- Right-hand skin of a robot's turning tower. It hides a motor, a circuit board and wires, and is wiped with 70% ethanol.
- Datum: the tower's axis at bench height; x right, y rear, z up.
- It closes the space between the turntable (z = 44, radius 174) and a trim band (z = 774, edge at x = 61 and radius 175).
- In front it meets a metal strip that ends at x = 40.5 with its face at y = 70; behind, one that ends at x = 0.75, with its face at y = 174.
- It is carried by an aluminium spine, whose flat side lies at x = 55 from y = 80.5 to 155.
- Inside: a motor 42 mm square at (82, 98), up to z = 88; a board 6 mm off the spine, from y = 86 to 146 and z = 205 to 295.
- 15 to 40 °C. 200 a year; tooling for the whole robot may cost 20,000 euros.

At 728 mm tall and 200 a year, a steel injection mould should cost more than the whole tooling budget. The cover is therefore cast in polyurethane and painted, with an even 3 mm wall.

The motor reaches x = 103, so the cover must be wide at the foot. Its side stands at x = 136 there and draws in to x = 60 under the band.

Seventeen V-grooves, 40 mm apart, run across the front and round the back. They are about 1 mm deep, which leaves 2 mm of wall. The whole cover lies on one side of the axis, so the grooves release when the mould opens sideways.

Two 13 mm pillars stand on the spine's side and take M4 screws with sunk heads. The lower one, at z = 183, passes under the board. The pillars are 435 mm apart, and the resin outgrows aluminium by about 0.08 mm per metre and kelvin: 0.435 x 0.08 x 20 = 0.7 mm from 20 to 40 °C. The holes are 5.2 mm wide to allow for this and for shrinkage in casting.

The cover stands 1 mm clear of the turntable and of the band, 2 mm in all. At 40 °C its whole height outgrows the spine by 0.728 x 0.08 x 20 = 1.2 mm, so with 0.5 mm at each end it would jam between them. If one screw holds fast, the far end, up to 590 mm away, moves by 0.59 x 0.08 x 20 = 0.9 mm, which 1 mm still takes.

The model, in CadQuery:

```python
"""Blue cover."""

import cadquery as cq

STEP_Z = 44
TOWER_Y, TOWER_R, TOWER_TOP, COVER_WALL, COVER_EDGE, COVER_GAP = 70, 174, 774, 3, 5, 0.5
END_GAP = 1  # at foot and top, as the resin outgrows the spine by 1.2 in all at 40 °C
TOWER_LEAN = 0.3  # of its round back
BLUE_SIDE = [(136, STEP_Z), (83, 400), (60, TOWER_TOP)]
RIBS = [78 + 40 * k for k in range(17)]
RIB_W = 4
RIB_DEPTH = 1
SLOT_W = 54
STRIP_W = 13.5
REAR_STRIP_X = -6
SPINE_RIGHT = 55
SCREW_Y = 97
SCREWS = {"Blue lower screw": (183, 51), "Blue upper screw": (618, 5)}  # height, grip


def tower_body(inset=0):
    side = [(x - inset, z) for x, z in BLUE_SIDE]
    back = cq.Solid.makeCone(
        TOWER_R - inset, TOWER_R - inset - TOWER_LEAN, TOWER_TOP - STEP_Z, cq.Vector(0, 0, STEP_Z)
    )
    return (
        cq.Workplane("XZ", origin=(0, TOWER_Y + inset, 0))
        .moveTo(0, STEP_Z)
        .lineTo(*side[0])
        .spline(side[1:], includeCurrent=True)
        .lineTo(0, TOWER_TOP)
        .close()
        .extrude(-150)
        .intersect(cq.Workplane(obj=back))
        .edges()
        .filter(lambda e: e.Length() > 700 and e.Center().x > 20)
        .fillet(COVER_EDGE - inset)
    )


def tower_cover():
    """One side of the tower's skin, from the front strip round to the rear one, with its bosses."""
    front = SLOT_W / 2 + STRIP_W + COVER_GAP
    rear = REAR_STRIP_X + STRIP_W / 2 + COVER_GAP

    hollow = tower_body(COVER_WALL)
    for z, grip in SCREWS.values():
        hollow = hollow.cut(cq.Workplane("YZ", origin=(SPINE_RIGHT, SCREW_Y, z)).circle(13 / 2).extrude(90))

    extent = (
        cq.Workplane("XY", origin=(0, 0, STEP_Z + END_GAP))
        .polyline([(front, 0), (200, 0), (200, 200), (rear, 200), (rear, 120), (front, 120)])
        .close()
        .extrude(TOWER_TOP - STEP_Z - 2 * END_GAP)
    )
    cover = tower_body().cut(hollow).intersect(extent)

    for z, grip in SCREWS.values():  # wide, as the resin shrinks and swells more than the spine
        cover = cover.cut(cq.Workplane("YZ", origin=(SPINE_RIGHT, SCREW_Y, z)).circle(5.2 / 2).extrude(grip))
        cover = cover.cut(cq.Workplane("YZ", origin=(SPINE_RIGHT + grip, SCREW_Y, z)).circle(8.5 / 2).extrude(12))
    return cover


cover = tower_cover()
front = (
    cq.Workplane("YZ")
    .polyline([(TOWER_Y + RIB_DEPTH, 0), (TOWER_Y - RIB_DEPTH, RIB_W), (TOWER_Y - RIB_DEPTH, -RIB_W)])
    .close()
    .extrude(150)
)
rear = (
    cq.Workplane("XZ")
    .polyline([(TOWER_R - RIB_DEPTH, 0), (TOWER_R + RIB_DEPTH, -RIB_W), (TOWER_R + RIB_DEPTH, RIB_W)])
    .close()
    .revolve(360, (0, 0, 0), (0, 1, 0))
)
for z in RIBS:
    cover = cover.cut(front.translate((0, 0, z))).cut(rear.translate((0, 0, z)))

result = cover
```
